- Seals the joint between a motor's rear bell and the housing behind it, to IP54.
- Both faces are flat aluminium. A hard stop leaves 0.8 mm between them.
- Outline of both faces: 85.85 mm square, corners relieved to 28.6 mm from the centre planes with a hollow radius of 6.5 mm.
- Inside, a round pad 78.94 mm across stands through the joint.
- Four M4 screws cross the joint on an 83.6 mm circle, 31 degrees from the centre plane and every 90 degrees. Their heads lie inside the sealed space.
- Four threaded holes open into the bell's face on a 91 mm circle at 57.7 degrees. They must be covered.
- The case runs near 80 °C, in air from -10 to 50 °C.
- 5,000 a year.

With a hard stop at 0.8 mm, a 1 mm sheet is squeezed by 20 percent whatever the screw torque. NBR at 50 Shore A stands the 80 °C, and a steel-rule die cuts the flat shape cheaply.

The outline lies 0.2 mm inside the faces, which takes up only part of the squeezed rubber's bulge. The inside is 79.2 mm across and slips over the pad. That leaves a band of about 3.1 mm at the middle of each side, the narrowest place. Rubber keeps its volume, so at 0.8 mm this band spreads to 3.9 mm, and the pad and the edge of the faces are only 3.45 mm apart. A lip of about 0.45 mm therefore stands out there, and more at the wider corners. It does the seal no harm, and can be trimmed where the joint has to be flush.

At the four screws the rubber is cut away in slots that open inward. The sealing line therefore runs outside the screws, with at least 4.6 mm of rubber there, and the screws need no seals of their own. The corners stay solid over the four threaded holes and close them.

The model, in build123d:

```python
"""Housing gasket."""

from build123d import *

SIDE = 85.85
RELIEF, RELIEF_R, EDGE_R = 28.6, 6.5, 4  # the corners are relieved for the mounting bolts
M4_CLEAR = 4.5
GASKET_T = 1
GASKET_INSET = 0.2
HOUSING_SCREW_R = 41.8
HOUSING_SCREW_ANGLE = 31
REGISTER_D = 79


def relieved(inset=0.0, edge_r=None):
    """The body's section, a square with relieved corners, set in by inset."""
    with BuildSketch() as sketch:
        Rectangle(SIDE - 2 * inset, 2 * (RELIEF - inset))
        Rectangle(2 * (RELIEF - inset), SIDE - 2 * inset)
        fillet(sketch.vertices().sort_by_distance((0, 0, 0))[:4], RELIEF_R + inset)
        fillet(sketch.vertices().sort_by_distance((0, 0, 0))[-8:], edge_r or EDGE_R - inset)
    return sketch.sketch


def housing_gasket_outline():
    with BuildSketch() as sketch:
        add(relieved(GASKET_INSET))
        Circle(REGISTER_D / 2 + 0.1, mode=Mode.SUBTRACT)
        with PolarLocations(HOUSING_SCREW_R - 2, 4, HOUSING_SCREW_ANGLE):
            SlotCenterToCenter(4, M4_CLEAR, mode=Mode.SUBTRACT)
    return sketch.sketch


with BuildPart() as gasket:
    extrude(housing_gasket_outline(), amount=GASKET_T, dir=(0, 0, 1))

result = gasket.part
```
